A vertical steel tube, 55 mm outside, carries a swinging shelf and screen beside a laboratory stand. Two identical pieces hold it to the stand's front leg, one 160 mm above the other. Please design that piece.

Take the tube's axis as the datum. The leg is a 30 mm square steel tube with 2 mm walls and 3 mm corner radii. Its front face lies 50 mm behind the axis, and its centre line is 3 mm to the right. The shelf's worst load, 125 N m, reaches each piece as 780 N sideways or fore and aft, plus 120 N downward. The joint never comes apart. The stand is white, used indoors and wiped with disinfectant. Quantity: 200 a year.

This is a short bracket between a round tube and a flat face, and it is never undone, so a welded plate does the job. I laser-cut it from 6 mm S235, which welds well to both tubes, and coat it together with the stand.

One end is hollowed to 55.2 mm diameter, so the tube seats with 0.1 mm all round. There the plate is 22 mm wide. At the leg it narrows to 17 mm, and its left edge ends where the leg's corner radius begins, so the whole weld lies on the flat.

The hardest case is the sideways force. Taken with its full lever to the leg, 780 N × 50 mm = 39 N m on 6 × 17² / 6 = 289 mm³ gives 135 MPa. The downward 120 N × 50 mm on 17 × 6² / 6 = 102 mm³ adds 59, against a yield of 235. The tube's own stiffness lowers that.

CAD program (CadQuery, mm):

```python
"""Socket lug."""

import cadquery as cq

TUBE = 30
SOCKET_XY = (512, -65)
SOCKET_D = 55


def make_socket_lug():
    gap, r = -SOCKET_XY[1] - TUBE / 2, SOCKET_D / 2
    return (
        cq.Workplane("XY")
        .polyline([(-14, 15), (8, 15), (8, gap), (-9, gap), (-14, gap - 10)])
        .close()
        .extrude(6)
        .cut(cq.Workplane("XY").circle(r + 0.1).extrude(6))
    )


result = make_socket_lug()
```
